A sliding head on a rail has to stop at a position that a fitter can trim. This block holds the stop bolt at the free end of the beam. x runs back from the beam's end, z up from the rail's centre line.

- Beam face: from z −13.5 to z 31.5 at this end; tapped M5 at x 9, z 25 and z −5; a 4 mm dowel at x 9, z 5, standing 6 mm proud.
- Stop bolt: M8, along x, at z −20 and 8 mm in front of the beam's face, with a lock nut at the free end.
- The rail begins at x 20.
- A grease nozzle 12 mm across must pass along x at z 0, its axis 23 mm in front of the beam's face.
- Thrust on the bolt: 402 N towards the free end.

The thrust is modest and the block is small, so I mill it from 6061 and then stand it up to drill and tap for the bolt.

It is 18 mm long, which leaves 2 mm to the rail and gives the M8 bolt 18 mm of thread. At 16 mm thick the bolt sits at mid-thickness with 4 mm of wall on each side, and the grease nozzle clears the front by 1 mm.

The bolt hangs 30 mm below the middle of the two screws, so 402 N also turns the block with 12 N m. With the screws 30 mm apart, the lower one holds about 600 N and the upper one 200 N, which the grip of tightened M5 screws can bear. Their heads are sunk 6 mm to keep the front flush. The dowel hole is 0.03 mm over size, but a single dowel does not keep the block from turning. The 5.5 mm screw holes leave 0.25 mm of play each way at the upper screw, 20 mm from the dowel, and so 0.3 mm at the bolt, 25 mm from it. After the block has been off, the fitter has to set the stop bolt again.

The part in FreeCAD (millimetres):

```python
"""Stop block. Here y is the brief's z; z = 0 is the block's front, and the beam's face lies at z = -16."""

import math
import FreeCAD as App
import Part
from FreeCAD import Vector

LEAD_IN = 0.4
CLEAR = {3: 3.4, 4: 4.5, 5: 5.5, 6: 6.6}
COUNTERBORE = {3: 6.5, 4: 8, 5: 9.5, 6: 11}
BEAM_H = 63
DOWEL_PLAY = 0.03
PIN_D = 4
PIN_ROOM = 6.5
PIN_DRILL = 8
RAIL_T = 18
RAIL_SEAT = 2
STOP_L, STOP_TOP = 18, BEAM_H / 2
STOP_BOTTOM, STOP_T, STOP_SINK = -30, RAIL_T - RAIL_SEAT, 6  # a grease gun's nozzle passes over the block
STOP_SCREWS = [(STOP_L / 2, 25), (STOP_L / 2, -5)]
STOP_BOLT_Z = -20
STOP_PIN = (STOP_L / 2, 5)
DOWN = App.Rotation(Vector(1, 0, 0), 180)
FORE = App.Rotation(Vector(0, 1, 0), -90)


def drill_point(d):
    return d / 2 / math.tan(math.radians(59))


def bore(*steps, point=False, lead=LEAD_IN):
    """The room of a hole down from z = 0, in steps (diameter, depth), with a lead-in at its mouth."""
    d = steps[0][0]
    room = Part.makeCone(d / 2, d / 2 + lead, lead, Vector(0, 0, -lead))
    top = lead
    for d, depth in steps:
        room = room.fuse(Part.makeCylinder(d / 2, depth - top, Vector(0, 0, -depth)))
        top = depth
    if point:
        h = drill_point(d)
        room = room.fuse(Part.makeCone(0, d / 2, h, Vector(0, 0, -top - h)))
    return room.removeSplitter()


def dowelled(d, depth, drilled):
    """A blind reamed hole."""
    return bore((d, depth), (round(d - 0.2, 1), drilled), point=True)


def sunk(d, sink, through):
    """A counterbored hole for a cap screw."""
    return bore((COUNTERBORE[d], sink), (CLEAR[d], through))


piece = Part.makeBox(STOP_L, STOP_TOP - STOP_BOTTOM, STOP_T, Vector(0, STOP_BOTTOM, -STOP_T))
for x, y in STOP_SCREWS:
    piece = piece.cut(sunk(5, STOP_SINK, STOP_T).translated(Vector(x, y, 0)))

bolt = App.Placement(Vector(0, STOP_BOLT_Z, -STOP_T / 2), FORE)
piece = piece.cut(bore((8, STOP_L)).transformed(bolt.toMatrix()))

pin = App.Placement(Vector(*STOP_PIN, -STOP_T), DOWN)
piece = piece.cut(dowelled(PIN_D + DOWEL_PLAY, PIN_ROOM, PIN_DRILL).transformed(pin.toMatrix()))

result = piece
Part.show(result)
```
